Holds a small motor in the open neck of its gear case. The motors point forward in a robot car, so a knock against a wall throws them out of the neck.

- Two lugs stand on opposite flats of the neck, 17.4 mm apart. Each is 5 mm wide, 0.8 mm high and 3.4 mm long, with a ramp toward the motor's tail and a square face at the other end.
- From those square faces to the motor's back is 20.2 mm.
- On the back is a round boss, 10 mm across and 1.7 mm high, with the shaft's end in it.
- Solder tags leave one flat of the motor 7 mm either side of its middle and must stay free.
- Hold the 17.5 g motor without rattle.
- Fitted by hand, no tools; removable. 4,000 a year.

A U-shaped band round the motor's back can hook on both lugs at once. It is cut flat by laser from 0.8 mm PET and bent hot to 3 mm inside radius. PET is tough enough to spring: each leg opens 0.8 mm over about 17 mm as it rides up the ramp, a strain of 1.5 x 0.8 x 0.8 / 17² = 0.33%.

The band is 11 mm wide, which leaves 1.5 mm to each solder tag. The hole for the boss is 10.2 mm and would leave only 0.4 mm beside it, so the end widens to a 14.4 mm ring.

Each window is 5.6 x 4 mm, 0.3 mm clear on either side of the lug, with 3 mm of strip beyond it to pull on the square face. The inside is 0.2 mm shorter than the distance to the motor's back. The end bows by that much and presses the motor home, so it can't rattle.

CAD program (CadQuery, mm):

```python
"""Motor strap. x = 0 is the gear case's output axis, 30.6 mm from the lugs' square faces. The motor's back lies toward -x, and the lugs stand on the +z and -z sides."""

import cadquery as cq

CUT_PLAY = 0.3  # on either side of a lug in its window
CASE_FRONT = 25.8
NECK_T = 17.4
LUG_AT = 30.6
LUG_L = 3.4
LUG_W = 5
MOTOR_L = 25
MOTOR_TAIL_D = 10
STRAP_W, STRAP_T, STRAP_BEND, STRAP_RING_D, STRAP_TIP = 11, 0.8, 3, 14.4, 3
STRAP_PULL = 0.2  # it is this much too short, so that its end bows and presses the motor home

STRAP_END = -CASE_FRONT - MOTOR_L + STRAP_PULL
STRAP_START = STRAP_TIP - LUG_AT
STRAP_WINDOW, STRAP_WINDOW_AT = (LUG_L + 2 * CUT_PLAY, LUG_W + 2 * CUT_PLAY), -LUG_AT - LUG_L / 2 - CUT_PLAY


def bent_block(grow):
    """The block inside the strap, grown by grow, with its two bends rounded."""
    end = STRAP_END - grow
    return (
        cq.Workplane("XY")
        .box(STRAP_START - end, STRAP_W, NECK_T + 2 * grow, centered=(False, True, True))
        .translate((end, 0, 0))
        .edges("|Y and <X")
        .fillet(STRAP_BEND + grow)
    )


end_plane = cq.Workplane("YZ", origin=(STRAP_END, 0, 0))

ring = (
    end_plane.circle(STRAP_RING_D / 2)
    .extrude(-STRAP_T)
    .intersect(end_plane.rect(2 * STRAP_RING_D, NECK_T - 2 * STRAP_BEND).extrude(-STRAP_T))
)
tail_hole = end_plane.circle(MOTOR_TAIL_D / 2 + 0.1).extrude(2 * STRAP_T, both=True)
windows = cq.Workplane("XY").box(*STRAP_WINDOW, 2 * NECK_T).translate((STRAP_WINDOW_AT, 0, 0))

strap = bent_block(STRAP_T).cut(bent_block(0)).union(ring).cut(tail_hole).cut(windows)

result = strap
```
